A robot charges through two metal contacts on the outside of a 3 mm plastic cover. When it docks it can push with 118 N, and the cover alone is too soft for that. The part sits inside the cover, spreads the push and keeps the two poles apart.

Measured from the point midway between the contacts, on the cover's inside (x across, in mm):
- Each contact is 80 x 12, with its middle at x = ±50. M3 threads lie 28 to either side of each middle.
- A 9 mm round terminal at each middle reaches 6 inside the cover. A ring lug is screwed to its end and must seat on metal.
- 28.8 V and 20 A.
- Free room: 12 up, 13 down to the light band's two leads, and to x = ±100, where sensors sit.
- 200 a year, dry indoor air.

One insulating bar behind both contacts stiffens the cover and spreads the push along it. Nothing else stands behind the bar, so the cover still carries the push. It is 180 x 20 mm: as long as the two contacts and the gap between them, and 4 mm wider than they are above and below.

The terminals reach 6 mm inside, so the bar is 5 mm thick. Each terminal then stands 1 mm proud and the lug clamps on metal, not on plastic that would creep and loosen. Holes of 9.5 mm clear the terminals. Four of 3.4 mm let M3 screws pull contact, cover and bar together.

A rib 2 mm thick and 4 mm high crosses the middle of the back, between the lugs of the two poles.

Nylon insulates and is tough. Sintering it from powder makes bar and rib in one go, with no mould to pay off on 200 pieces a year.

The part in CadQuery (millimetres):

```python
"""Contact backing. Spreads the dock's push, and keeps the two poles apart with a rib."""

import cadquery as cq

CONTACT_X = 50
CONTACT_SCREW_X = 28
TERMINAL_D = 9
CONTACT_L = 80
CONTACT_H = 12
BACKING_T = 5
CLEAR = {3: 3.4, 4: 4.5, 5: 5.5, 6: 6.6}
SIDES = (-1, 1)
TERMINALS = [(s * CONTACT_X, 0) for s in SIDES]
CONTACT_HOLES = [(x + s * CONTACT_SCREW_X, y) for x, y in TERMINALS for s in SIDES]


backing = (
    cq.Workplane("XY")
    .rect(2 * CONTACT_X + CONTACT_L, CONTACT_H + 8)
    .extrude(-BACKING_T)
    .edges("|Z")
    .fillet(4)
    .faces(">Z")
    .workplane(origin=(0, 0, 0))
    .pushPoints(CONTACT_HOLES)
    .hole(CLEAR[3])
    .pushPoints(TERMINALS)
    .hole(TERMINAL_D + 0.5)
)
rib = (
    cq.Workplane("XY", origin=(0, 0, -BACKING_T))
    .rect(2, CONTACT_H + 8)
    .extrude(-4)
)
backing = backing.union(rib)

result = backing
```
